A ball screw lifts a robot's column through a long tube. Design the piece that joins the ball nut to the tube.

Take the nut's upper face as zero. The nut's flange is 48 mm across, 40 mm over its two flats, and 10 mm thick. It has six 5.5 mm holes on a 38 mm circle: two on the x axis, which runs along the flats, and four at 45° to it. Screws can come from below only. The tube, 28 mm outside and 24 mm inside, stands above on the same axis and is cut to suit. The 16 mm screw runs up through the middle and must not touch.

Nothing may stand more than 26 mm from the axis, because leads pass there.

The drive can push or pull with 2,100 N when the column meets its end stops. Fifty a year.

Push and pull need different paths. Pushing, the tube stands on a flat shoulder: 2,100 N on its 163 mm² of wall is 13 MPa. Pulling, it hangs on adhesive round a spigot 18 mm long: 2,100 / (π × 23.8 × 18) = 1.6 MPa.

The spigot is 23.76 mm across, which leaves 0.12 mm all round for the adhesive. The 18 mm bore clears the screw by 1 mm.

The flange is 48 mm across, like the nut's, and 8 mm thick. Four M5 threads go through it, over the nut's holes at 45°; the two on the x axis stay empty. A 16 mm screw passes the nut's 10 mm and holds in 6. Each takes 525 N.

All of it is round but the four holes, so it is turned from 6061-T6 bar and drilled in a jig.

CAD program (FreeCAD, mm):

```python
"""Nut flange."""

import math
import FreeCAD as App
import Part
from FreeCAD import Vector

UP = Vector(0, 0, 1)


def sin(degrees):
    return math.sin(math.radians(degrees))


def cos(degrees):
    return math.cos(math.radians(degrees))


def circle_of(radius, count, first=0):
    return [(radius * cos(first + 360 * k / count), radius * sin(first + 360 * k / count)) for k in range(count)]


def tapped_through(x, y, m, wall):
    """A thread at its major diameter."""
    return Part.makeCylinder(m / 2, wall + 2, Vector(x, y, -1), UP)


def turn(profile):
    """Revolves corners (r, z) about the Z axis."""
    points = [Vector(r, 0, z) for r, z in profile]
    face = Part.Face(Part.makePolygon(points + points[:1]))
    return face.revolve(Vector(0, 0, 0), UP, 360)


NUT_Z = 480
NUT_SCREWS = circle_of(19, 4, 45)
PUSH_R = 14
PUSH_WALL = 2
PUSH_Z = NUT_Z + 8


def nut_flange_profile():
    r, lift = PUSH_R - PUSH_WALL - 0.12, PUSH_Z - NUT_Z
    return [(9, 0), (23.5, 0), (24, 0.5), (24, lift - 0.5), (23.5, lift), (r, lift), (r, lift + 17.4), (r - 0.6, lift + 18), (9, lift + 18)]


def nut_flange_holes():
    return [tapped_through(x, y, 5, PUSH_Z - NUT_Z) for x, y in NUT_SCREWS]


flange = turn(nut_flange_profile())
flange = flange.cut(nut_flange_holes())

result = flange
Part.show(result)
```
